This wall inside a drone's body holds the rear roots of the left and right landing frames; in a hard landing each foot, at x = ±191 mm, pushes up with 500 N. Measured from the ground on the centre line, each root is a tongue of 20 x 38 mm with 9 mm corners on an axis through x = ±100, z = 184 that leans inward 42 degrees; it starts 7 mm up that axis, is 48 mm long at its middle, and ends in a face tilted 35 degrees forward with two M4 threads, 16 mm ahead of the axis and 10 mm behind it, whose bolts are driven from the hatch above. The wall also meets the given inner skin, the 96 mm wide rear edge of a 2 mm floor whose middle is at z = 224, and two 2 mm longerons with 20 mm tabs at x = ±42, z = 204, and 20 are needed a year.

The foot stands 91 mm outside the root, so each leg brings 500 · 0.091 = 45 N m. Left and right are equal and opposite in a level landing, so I let them close on each other inside one piece.

Two closed sockets with 3.5 mm walls and 5 mm ends take the tongues with 0.2 mm of play. A strut of 15 x 8 mm at z = 219 and a tie 4 mm thick at z = 182 join them. Over that 37 mm the moment becomes 1,230 N: 10 MPa in the strut and 13 MPa in the tie's 24 mm waist. Collars round the sockets' mouths spread the thrust into the skin, and the rest is a 2 mm web with three windows.

Such slanted sockets suit sintered PA12. It is built with the web level, so that strut and tie are loaded along the layers.

The model, in CadQuery:

```python
"""Rear leg bulkhead, drawn in its place in the drone: z is up from the ground, the nose points to -y and the web's middle is at y = 210."""

import math
import cadquery as cq

SIDES = (1, -1)
CLEAR = {3: 3.4, 4: 4.5}  # ISO 273, medium
BOND = 0.15  # glue line
HULL = [
    # y, top, ridge, flank (x, z), chine (x, z), chine's rounding, bilge (x, z), tuck (x, z), keel, bottom
    (-590, 250, 5, (13, 246), (21, 241), 5, (15, 237), (10, 235), 5, 234),
    (-557, 278, 12, (35, 268), (51, 243), 7, (38, 226), (23, 220), 11, 218),
    (-492, 305, 18, (39, 283), (72, 241), 8, (60, 214), (37, 203), 17, 199),
    (-418, 327, 18, (60, 301), (89, 239), 10, (77, 205), (49, 188), 22, 183),
    (-348, 342, 14, (73, 308), (102, 250), 22, (87, 198), (54, 175), 26, 168),
    (-291, 353, 14, (70, 305), (107, 260), 28, (99, 194), (59, 169), 27, 150),
    (-257, 358, 20, (70, 310), (118, 269), 29, (106, 189), (63, 166), 26, 138),
    (-212, 362, 27, (77, 318), (130, 270), 30, (111, 191), (67, 163), 41, 100),
    (-154, 370, 33, (91, 314), (157, 262), 30, (132, 191), (76, 156), 47, 100),
    (-117, 374, 37, (119, 312), (213, 253), 25, (178, 183), (89, 147), 57, 100),
    (-82, 376, 35, (137, 317), (210, 266), 16, (195, 166), (102, 132), 62, 100),
    (-21, 379, 37, (150, 333), (200, 283), 13, (205, 145), (99, 131), 60, 100),
    (59, 383, 44, (141, 336), (193, 271), 12, (204, 153), (89, 143), 58, 100),
    (119, 381, 53, (121, 339), (208, 250), 16, (204, 166), (79, 152), 58, 100),
    (160, 384, 55, (104, 341), (174, 246), 26, (166, 178), (70, 159), 54, 100),
    (202, 389, 53, (94, 342), (126, 243), 28, (122, 185), (61, 163), 40, 140),
    (263, 373, 36, (72, 337), (108, 242), 28, (97, 192), (55, 173), 28, 166),
    (335, 376, 21, (53, 330), (107, 248), 26, (79, 207), (46, 192), 22, 188),
    (394, 376, 15, (36, 336), (64, 282), 18, (48, 250), (30, 238), 14, 234),
    (445, 374, 12, (20, 356), (27, 335), 8, (22, 318), (14, 310), 7, 307),
    (476, 368, 5, (10, 361), (11, 354), 3, (11, 346), (7, 342), 3, 341),
]
WALL = 1.2
ARM_Z = 240
SOCKET_H = 30
LEG_ROOT = (100, 184)
LEG_SLANT = 42
LEG_T = 20
LEG_ROUND = 9
STRUT_W = 38
STRUT_Y = 210
TONGUE_FROM, TONGUE_L, TONGUE_PLAY, SEAT_TILT, LEG_BOLTS = 7, 48, 0.2, 35, (-16, 10)  # the tongues' ends face the hatch
LEG_SOCKET_WALL, LEG_SOCKET_END, LEG_COLLAR, LEG_WEB = 3.5, 5, (7, 14), 2
YOKE_STRUT, YOKE_TIE, YOKE_Z = (15, 8), (40, 4), (219, 182)
PLATE = 2
TAB = 20
FLOOR_Z = ARM_Z - SOCKET_H / 2 - PLATE
BULKHEAD_TOP = 345
LONGERON_X = 42
LONGERON_H = 38
STRUTS = [
    cq.Location((side * LEG_ROOT[0], STRUT_Y, LEG_ROOT[1]), (0, 1, 0), -side * LEG_SLANT) * cq.Location((0, 0, TONGUE_FROM))
    for side in SIDES
]
LEG_SEATS = [strut * cq.Location((0, 0, TONGUE_L), (1, 0, 0), SEAT_TILT) for strut in STRUTS]
BOLT_AXES = [seat * cq.Location((0, along, 0)) for seat in LEG_SEATS for along in LEG_BOLTS]


def both_sides(half):
    """A closed outline from its +x half."""
    return [*half, *[(-x, *rest) for x, *rest in reversed(half)]]


def hull_net(grow):
    """The control points of the skin's left half, from keel to spine at each station, moved outward by grow."""
    rings = []
    for y, top, ridge, flank, chine, rounding, bilge, tuck, keel, bottom in HULL:
        above, below = (
            (cq.Vector(chine) + (cq.Vector(to) - cq.Vector(chine)).normalized() * rounding).toTuple()[:2] for to in (flank, bilge)
        )
        half = [*[(share * keel, bottom) for share in (0, 0.35, 0.75, 1)], tuck, bilge, below, chine, above, flank, (ridge, top), (0, top)]
        rings.append([cq.Vector(x, y, z) for x, z in half])
    nose, tail = ([cq.Vector(0, row[0], row[4][1])] * len(half) for row in (HULL[0], HULL[-1]))
    moved = []
    for before, ring, after in zip([nose, *rings], rings, [*rings[1:], tail]):
        moved.append([])
        for k, point in enumerate(ring):
            if k < 2:
                around = cq.Vector(1, 0, 0)
            elif k > 9:
                around = cq.Vector(-1, 0, 0)
            else:
                around = (ring[k + 1] - point).normalized() + (point - ring[k - 1]).normalized()
            normal = (after[k] - before[k]).cross(around).normalized()
            across = cq.Vector(normal.x, 0, normal.z)
            moved[-1].append(point + across * (grow / max(across.Length ** 2, 0.3)))
    return [[a * 2 - b for a, b in zip(nose, moved[0])], nose, *moved, tail, [a * 2 - b for a, b in zip(tail, moved[-1])]]


def blend(values, t):
    """A uniform cubic B-spline's value at t."""
    k, f = int(t), t % 1
    weights = ((1 - f) ** 3, 3 * f ** 3 - 6 * f ** 2 + 4, -3 * f ** 3 + 3 * f ** 2 + 3 * f + 1, f ** 3)
    a, b, c, d = (value * (weight / 6) for value, weight in zip(values[k - 1:k + 3], weights))
    return a + b + c + d


def station(y):
    stations = [ring[0].y for ring in hull_net(0)]
    low, high = 1.05, len(stations) - 2.08
    for _ in range(50):
        middle = (low + high) / 2
        low, high = (middle, high) if blend(stations, middle) < y else (low, middle)
    return low


def half_section(poles):
    """The cubic B-spline with these control points, drawn through its points at the knots."""
    knots = [0] * 4 + [k + 0.5 for k in range(1, 9)] + [10] * 4
    points = [poles[0]]
    for k in range(4, 12):
        a, b, u, c, d = knots[k - 2:k + 3]
        p, q, r = poles[k - 3:k]
        before = p + (q - p) * ((u - a) / (c - a))
        after = q + (r - q) * ((u - b) / (d - b))
        points.append(before + (after - before) * ((u - b) / (c - b)))
    points.append(poles[-1])
    slope = 3 / (knots[4] - knots[3])
    tangents = [(poles[1] - poles[0]) * slope, (poles[-1] - poles[-2]) * slope]
    return cq.Edge.makeSpline(points, tangents=tangents, parameters=knots[3:13], scale=False)


def hull_section(t, grow):
    poles = [blend(line, t) for line in zip(*hull_net(grow))]
    mirrored = [cq.Vector(-p.x, p.y, p.z) for p in reversed(poles)]
    return cq.Wire.assembleEdges([half_section(poles), half_section(mirrored)])


def hull(grow, y0, y1):
    """The solid within the skin moved outward by grow, from y0 to y1."""
    t0, t1 = station(y0), station(y1)
    steps = max(math.ceil(4 * (t1 - t0)), 3)
    return cq.Solid.makeLoft([hull_section(t0 + (t1 - t0) * k / steps, grow) for k in range(steps + 1)])


y, wall = STRUT_Y, TONGUE_PLAY + LEG_SOCKET_WALL
outward = (YOKE_STRUT[0] - LEG_WEB) / 2


def leg_prism(grow, length):
    return (
        cq.Workplane("XY")
        .box(LEG_T + 2 * grow, STRUT_W + 2 * grow, 2 * length)
        .edges("|Z")
        .fillet(LEG_ROUND + grow)
    )


def tongue(strut, grow, beyond):
    past_seat = (
        cq.Workplane("XY")
        .box(200, 200, 200, centered=(True, True, False))
        .translate((0, 0, beyond))
        .rotate((0, 0, 0), (1, 0, 0), SEAT_TILT)
        .translate((0, 0, TONGUE_L))
    )
    return leg_prism(grow, 2 * TONGUE_L).cut(past_seat).val().moved(strut)


# web
bulkhead = (
    cq.Workplane("XZ", origin=(0, y, 0))
    .rect(300, BULKHEAD_TOP, centered=(True, False))
    .pushPoints([(0, sum(YOKE_Z) / 2)])
    .slot2D(60, 22)
    .pushPoints([(0, 323)])
    .slot2D(130, 22)
    .extrude(LEG_WEB / 2, both=True)
)
corners = both_sides([(47, 226, 2), (64, 242, 4), (102, 242, 10), (110, 268, 12), (72, 302, 12)])
window = (
    cq.Workplane("XZ", origin=(0, y + LEG_WEB, 0))
    .polyline([corner[:2] for corner in corners])
    .close()
    .extrude(2 * LEG_WEB)
)
for x, z, radius in corners:
    window = window.edges(cq.selectors.NearestToPointSelector((x, y, z))).fillet(radius)
bulkhead = bulkhead.cut(window)

# yoke
yoke_strut = cq.Workplane("XY", origin=(0, y + outward, YOKE_Z[0])).box(2 * LEG_SEATS[0].toTuple()[0][0], *YOKE_STRUT)
tie_plane = cq.Workplane("XY", origin=(0, y, YOKE_Z[1]))
waist = (
    tie_plane
    .rarray(1, YOKE_TIE[0] + 2, 1, 2)
    .ellipse(0.7 * LEG_ROOT[0], 9)
    .extrude(YOKE_TIE[1] / 2, both=True)
)
yoke_tie = tie_plane.box(2 * LEG_ROOT[0], *YOKE_TIE).cut(waist)
bulkhead = bulkhead.union(yoke_strut).union(yoke_tie)

# leg sockets
collar = leg_prism(LEG_COLLAR[0], LEG_COLLAR[1]).val()
for strut in STRUTS:
    bulkhead = bulkhead.union(collar.moved(strut)).union(tongue(strut, wall, LEG_SOCKET_END))
bulkhead = bulkhead.intersect(cq.Workplane(obj=hull(-WALL - BOND, y - STRUT_W, y + STRUT_W)))
for strut in STRUTS:
    bulkhead = bulkhead.cut(tongue(strut, TONGUE_PLAY, 0))

bolt = (
    cq.Workplane("XY")
    .circle(CLEAR[4] / 2)
    .extrude(LEG_SOCKET_END)
    .union(cq.Workplane("XY", origin=(0, 0, LEG_SOCKET_END)).circle(5).extrude(30))
    .val()
)
for axis in BOLT_AXES:
    bulkhead = bulkhead.cut(bolt.moved(axis))

# longeron tabs
tabs = (
    cq.Workplane("XY", origin=(0, y, FLOOR_Z - LONGERON_H / 2))
    .rarray(2 * LONGERON_X, 1, 2, 1)
    .box(PLATE + 2 * BOND, LEG_WEB, TAB + 2 * BOND)
)
result = bulkhead.cut(tabs)
```
